Below the translucent dome of a pod on a robot's flank sits a gold trim piece that completes the pod's egg shape, 3,000 of them a year. Taking the pod's centre on the flat panel as datum and y up, the dome ends on an arc of radius 84 about (0, -34), leaning inward by 1°, and its surface is 14 mm high at the arc's lowest point; the egg's outline is 148 wide at the centre and may reach down to y -150. The 3 mm panel has 3.4 mm holes at (-14, -128) and (14, -128), and the piece must stand indoor handling.

Gold means paint here, and ABS moulds cleanly and takes paint well, so the piece is moulded and then painted. It carries the egg on from the dome down to y -147. That makes it 29 mm high in the middle, with horns that run out to points at about x ±59.

Its upper edge leans away from the dome by 1° for draft. The seam is therefore about 0.2 mm at the panel and opens toward the surface, which leaves room for paint.

The wall is about 2.1 to 2.9 mm, thinnest in the middle near the seam and thickest at the foot of the horns. That is still a normal wall for a small ABS trim piece that is handled indoors. Two bosses about 8 mm long stand over the panel's holes. A 2.9 x 9.5 screw through the 3 mm panel enters them by 6.5 mm, so it holds without reaching the visible skin. Both screws are near the middle, where the piece is deepest.

CAD program (CadQuery, mm):

```python
"""Pod crescent."""

import math
import cadquery as cq

THIN_WALL = 2.5
DRAFT = 1
PILOTS = {2.9: 2.4, 3.5: 2.9}  # at the mouth, for thread-forming screws
POD_HALF, POD_UP, POD_DOWN, POD_RISE = 74, 73, 147, 26
CRESCENT_R, CRESCENT_TOP = 84, 118  # the seam's arc, and how far its lowest point lies under the pod's centre
CRESCENT_BOSSES = [(-14, -128), (14, -128)]


def tan(angle):
    return math.tan(math.radians(angle))


def polar(r, angle):
    return r * math.cos(math.radians(angle)), r * math.sin(math.radians(angle))


def frustum(origin, d, length, draft=DRAFT):
    """A cone that starts d across at the origin and widens upwards."""
    return cq.Solid.makeCone(d / 2, d / 2 + length * tan(draft), length, cq.Vector(*origin), cq.Vector(0, 0, 1))


def boss(origin, screw, length):
    """A screw boss, from its tip at the origin to its root."""
    return frustum(origin, 2.2 * screw, length, 0.6)


def pilot(origin, screw, depth):
    return frustum(origin, PILOTS[screw], depth, -0.6)


def reach(room, origin):
    """How far it is from the origin up to the wall of a room."""
    start = cq.Vector(*origin)
    line = cq.Edge.makeLine(start, start + cq.Vector(0, 0, 2 * POD_RISE))
    return line.intersect(room).Edges()[0].Length()


def plan_oval(z, half, down, up, upper, lower):
    """A full oval, lying flat at the height z, as two curves. Fullness 2 is an ellipse."""
    halves = []
    for depth in (-half, half):
        points = []
        for k in range(17):
            s, c = math.sin(k * math.pi / 16), math.cos(k * math.pi / 16)
            n, height = (lower, down) if c > 0 else (upper, up)
            full = (abs(s) ** n + abs(c) ** n) ** (1 / n)
            points.append(cq.Vector(depth * s / full, -height * c / full, z))
        ways = [cq.Vector(way * depth * math.pi / 16, 0, 0) for way in (1, -1)]
        halves.append(cq.Edge.makeSpline(points, tangents=ways, parameters=list(range(17)), scale=False))
    return cq.Wire.assembleEdges(halves)


def pod_body(inset=0):
    """The egg-shaped pod, rising along z from its seat; with an inset, the room inside it."""
    sections = []
    for angle in (8, 20, 31, 41, 50, 58, 66, 73, 80, 87):
        share, rise = polar(1, angle)
        rise = (rise - math.sin(math.radians(8))) / (1 - math.sin(math.radians(8)))
        half, down, up = ((size - inset * 1.2) * share / math.cos(math.radians(8)) for size in (POD_HALF, POD_DOWN, POD_UP))
        sections.append(plan_oval(rise * (POD_RISE - inset * 0.8) - inset * 0.2, half, down, up, 2.1, 2.15))
    return cq.Solid.makeLoft(sections)


def dome_reach(grow, draft):
    """All of the pod that lies above the crescent's seam."""
    dome = frustum((0, CRESCENT_R - CRESCENT_TOP, -1), 2 * (CRESCENT_R + grow), 30, draft)
    return cq.Workplane("XY", origin=(0, 20, 0)).box(200, 160, 80).union(cq.Workplane(obj=dome))


def pod_shell(spots):
    bosses = [(*p, 0) for p in spots]
    room = pod_body(THIN_WALL)
    hollow = room.cut(*[boss(b, 2.9, 30) for b in bosses])
    shell = cq.Workplane(obj=pod_body()).cut(cq.Workplane(obj=hollow))
    for b in bosses:
        shell = shell.cut(cq.Workplane(obj=pilot(b, 2.9, reach(room, b) - 0.5)))
    return shell


result = pod_shell(CRESCENT_BOSSES).cut(dome_reach(0.2, DRAFT))
```
